Design the beam that joins two side frames at the lower rear of a benchtop robot and carries the rear edge of its deck. One per robot, 1,500 a year.

The frames' inner faces are 528 mm apart. Each frame has a 2 mm rim; take the datum at the rear lower corner of the contour inside it, u forward and w up; that corner has a 30 mm radius, which the beam should follow.

At each end a 3 mm steel plate offers two M5 screws, at (u 53, w 6.5) and (u 13.5, w 19). The deck's underside lies at w 27 and runs to the rear face. It has M4 threads, 6 mm deep, at u 31.5, in the middle and 200 mm to either side. They can be reached only from below.

Worst load: 210 N at mid-length. Keep the sag under 0.3 mm. Indoor air, occasional alcohol.

A constant section with screws into both ends suits an extrusion: 1,500 pieces use about 790 m a year, enough to pay for a die. I choose 6063-T6, anodised.

The section is 59.5 mm deep and 27 high, hollow, with the 30 mm corner drawn into it. Two round ports run its full length where the M5 screws enter, so each end needs only tapping, 15 mm deep.

The roof is 5 mm thick because the deck's screw heads pull against it. Each M4 screw passes a 4.5 mm hole there. Below it an 8 mm hole in the 3 mm floor lets the 7 mm head and the key in.

With a second moment of about 59,000 mm⁴, 210 N in the middle of 528 mm gives 210 x 528³ / (48 x 69,000 x 59,000) = 0.16 mm of sag, about half of what is allowed.

CAD program (FreeCAD, mm):

```python
"""Rear bottom beam, drawn with x to the rear and its length along y: u = 281.5 - x, w = z - 19."""

import math
import FreeCAD as App
import Part
from FreeCAD import Vector

SIDES = (-1, 1)
ENDS = (-1, 1)
Y = Vector(0, 1, 0)
Z = Vector(0, 0, 1)
PITCH = {2: 0.4, 2.5: 0.45, 3: 0.5, 4: 0.7, 5: 0.8, 6: 1, 8: 1.25}
CLEAR = {2: 2.4, 3: 3.4, 4: 4.5, 5: 5.5}
DEPTH = 567
WIDTH = 624
FRAME_BOTTOM = 17
FRAME_THICK = 48
FRAME_R = 32
SHEET = 2
OUTER_Y = WIDTH / 2
INNER_Y = OUTER_Y - FRAME_THICK
INNER_X = DEPTH / 2 - SHEET
INNER_BOTTOM = FRAME_BOTTOM + SHEET
INNER_R = FRAME_R - SHEET
POST_Z = (46, 480)
BEAM_WALL, END_THREAD = 3, 15
BOTTOM_PORTS = [(228.5, 25.5), (268, 38)]
BOTTOM_BEAM_X, ROOF_T = 222, 5
DECK_Z = (POST_Z[0], 56)
DECK_SCREWS = [(end * 250, y) for end in ENDS for y in (-200, 0, 200)]


def through(d, point, along, depth):
    return Part.makeCylinder(d / 2, depth, Vector(*point), along)


def port_threads(ports, half):
    return [through(5, (x, side * half, z), Y * -side, END_THREAD) for side in SIDES for x, z in ports]


def bottom_beam_body(half):
    """Ends at the deck's underside."""
    top = DECK_Z[0]
    cx, cz = INNER_X - INNER_R, INNER_BOTTOM + INNER_R
    a = Vector(BOTTOM_BEAM_X, -half, INNER_BOTTOM)
    b = Vector(cx, -half, INNER_BOTTOM)
    m = Vector(cx + INNER_R * math.sqrt(0.5), -half, cz - INNER_R * math.sqrt(0.5))
    c = Vector(cx + math.sqrt(INNER_R**2 - (cz - top)**2), -half, top)
    d = Vector(BOTTOM_BEAM_X, -half, top)
    outline = Part.Wire([
        Part.LineSegment(a, b).toShape(),
        Part.Arc(b, m, c).toShape(),
        Part.LineSegment(c, d).toShape(),
        Part.LineSegment(d, a).toShape(),
    ])
    return Part.Face(outline).extrude(Y * (2 * half))


def bottom_beam_hollow(half):
    (x0, z0), (x1, z1), roof, floor = *BOTTOM_PORTS, DECK_Z[0] - ROOF_T, INNER_BOTTOM + BEAM_WALL
    points = [(BOTTOM_BEAM_X + BEAM_WALL, roof), (BOTTOM_BEAM_X + BEAM_WALL, z0 + 5), (x0 + 5, z0 + 5), (x0 + 5, floor), (x1 - 13, floor), (x1 - 1, floor + 4), (x1 + 1, z1 - 7), (x1 - 5, z1 - 3), (x1 - 5, roof)]
    outline = Part.makePolygon([Vector(x, -half, z) for x, z in points + points[:1]])
    hollow = Part.Face(outline).extrude(Y * (2 * half))
    return hollow.makeFillet(1, [e for e in hollow.Edges if e.BoundBox.YLength > half])


half = INNER_Y
ports = [through(5 - PITCH[5], (x, -half, z), Y, 2 * half) for x, z in BOTTOM_PORTS]
holes = port_threads(BOTTOM_PORTS, half)
for x, y in DECK_SCREWS:
    if x > 0:
        holes.append(through(CLEAR[4], (x, y, DECK_Z[0]), -Z, ROOF_T))
        holes.append(through(8, (x, y, INNER_BOTTOM), Z, BEAM_WALL))

beam = bottom_beam_body(half).cut(bottom_beam_hollow(half))
beam = beam.cut(ports).cut(holes)

result = beam
Part.show(result)
```
